A robot carries five upright UV lamps in a ring. In the middle of that ring we need the mast that holds up the cap above them.

Heights are from the lid it stands on. A base plate joins the mast to the lid, and a collar slips over its top. The collar's inner stop is at 701 mm, its socket is 25 mm deep, and it has an M5 locating screw at 688 mm. Base plate and collar will be bored to suit your diameter. The collar sets the plate that steadies the lamp tips on an 84 mm radius, so it must not twist: hold the tips within 1 mm. The screw points 300° anticlockwise from straight back, seen from above.

Two cables, 6 and 4 mm, run up inside. The lamps start 63 mm from the axis, and whatever stands between them steals light. Sideways load: 50 N at 726 mm. Wiped with chlorine. Ten a year.

A thin mast shades least, but it must pass two cables and take the push. I choose polished stainless 304 tube, 32 × 1.5 mm, which stands UV-C uncoated. It stands chlorine wiping too, if it is wiped with clean water afterwards: chlorine left to dry can pit it.

The push gives 50 N × 726 mm = 36,300 N·mm at the lid. With a section modulus of 1,047 mm³ that is 35 MPa. The top moves about 50 × 701² × (3 × 726 − 701) / (6 × 193,000 × 16,750) = 1.9 mm. The 29 mm bore leaves ample room for both cables.

The tube is sawn to 701 mm, so its end meets the collar's stop. One 5.2 mm hole through one wall, at 688 mm, takes the locating screw. Its ±0.1 mm of play at 16 mm radius becomes ±0.5 mm at the lamp tips, within the 1 mm allowed. The base plate is turned to its angle from the same hole when it is welded on, so the tube needs no other mark.

CAD program (OpenSCAD, mm):

```openscad
// Column tube.

$fn = 96;

SLIP = 0.2;
FRAME_TOP = 562;
DECK_T = 1.5;
DECK_Z = FRAME_TOP + DECK_T;
LID_H = 10.5;
LID_Z = DECK_Z + LID_H;
COLUMN_D = 32;
COLUMN_WALL = 1.5;
COLLAR_H = 30;
COLLAR_DEPTH = 25;
COLLAR_GRUB_Z = 12;
COLLAR_KEY = 300;
GUIDE_Z = 1280;
COLUMN_L = GUIDE_Z - COLLAR_H + COLLAR_DEPTH - LID_Z;
COLUMN_KEY_Z = COLUMN_L - COLLAR_DEPTH + COLLAR_GRUB_Z;

module round_tube(d, wall, length) {
    linear_extrude(length)
        difference() {
            circle(d = d);
            circle(d = d - 2 * wall);
        }
}

difference() {
    round_tube(COLUMN_D, COLUMN_WALL, COLUMN_L);
    translate([0, 0, COLUMN_KEY_Z])
        rotate([0, 90, COLLAR_KEY])
            cylinder(d = 5 + SLIP, h = COLUMN_D);
}
```
